Please design the coupling between a pressure gauge and the pipe it stands on. The gauge has a standard G1/4 right-hand stem with 13 mm of thread. The pipe's end is also threaded G1/4 on the outside, and whether that thread is right- or left-hand is yours to choose. Between their end faces lies a copper washer 1.5 thick, which has to be squeezed tight.

The catch is that the dial must face the user when the joint is tight, and the pipe can't turn. Oil at 693 bar, 748 at relief, acts on the washer's 9.5 mm circle and pulls the joint apart. The block that holds the pipe is 39 below the pipe's end, and the jack's body is 56 from the pipe's axis. Garages will swap gauges themselves. 1,500 a year.

With two right-hand threads the coupling would only climb from one piece to the other. I make the lower thread left-hand and the upper right-hand, so each turn draws gauge and pipe together by 2 × 1.337 = 2.7 mm while the dial is held still.

The coupling is 24 long: 11 for the pipe, 1.5 for the washer and 11.5 for the stem. Each thread is 9.5 deep. Between them is a relief, 13.6 across and 5 long, where both taps run out and the washer lies.

At relief the oil pulls with 74.8 MPa × 71 mm² = 5.3 kN. The thinnest ring under load, at the groove that marks the left-hand end, has about 482 mm², so the stress is about 11 MPa.

It is cut from 27 mm hexagon bar in C45, for a spanner that garages own, chamfered at both ends and zinc-plated.

Seen from above the coupling tightens anticlockwise. With nothing to show which end is left-hand, a mechanic who nips up a weeping joint the usual way opens it under pressure. So it has the usual mark for a left-hand thread, which garages know from the nuts on acetylene hoses: a groove 2 wide, turned into the hexagon's corners to 29 mm across, 5 mm from the lower end. It is 1.1 deep at the corners and leaves the middle of each flat whole for the spanner.

The part in OpenSCAD (millimetres):

```openscad
// Union. Left-hand below and right-hand above, so that it draws the gauge onto its washer without turning it.

$fn = 96;

G14 = 13.157;
UNION_AF = 27;
UNION_H = 24;
UNION_RELIEF = 13.6; // both taps run out in a groove in the middle
UNION_THREAD = 9.5;
MARK_D = 29; // a groove across the corners marks the left-hand end
MARK_W = 2;
MARK_Z = 5;

corners = UNION_AF / cos(30);
eps = 0.01;

// round envelope, 1 mm clear of the corners, that takes 2 mm off them at both ends
module envelope() {
    r = corners / 2 + 1;
    c = 2 + 1;
    rotate_extrude()
        polygon([
            [0, 0],
            [r - c, 0],
            [r, c],
            [r, UNION_H - c],
            [r - c, UNION_H],
            [0, UNION_H]
        ]);
}

module groove() {
    translate([0, 0, UNION_THREAD])
        cylinder(d = UNION_RELIEF, h = UNION_H - 2 * UNION_THREAD);
}

// ring that cuts the left-hand mark into the corners
module mark() {
    translate([0, 0, MARK_Z])
        linear_extrude(MARK_W)
            difference() {
                circle(r = corners / 2 + 1);
                circle(d = MARK_D);
            }
}

difference() {
    intersection() {
        cylinder(d = corners, h = UNION_H, $fn = 6);
        envelope();
    }
    translate([0, 0, -eps])
        cylinder(d = G14, h = UNION_H + 2 * eps);
    groove();
    mark();
}
```
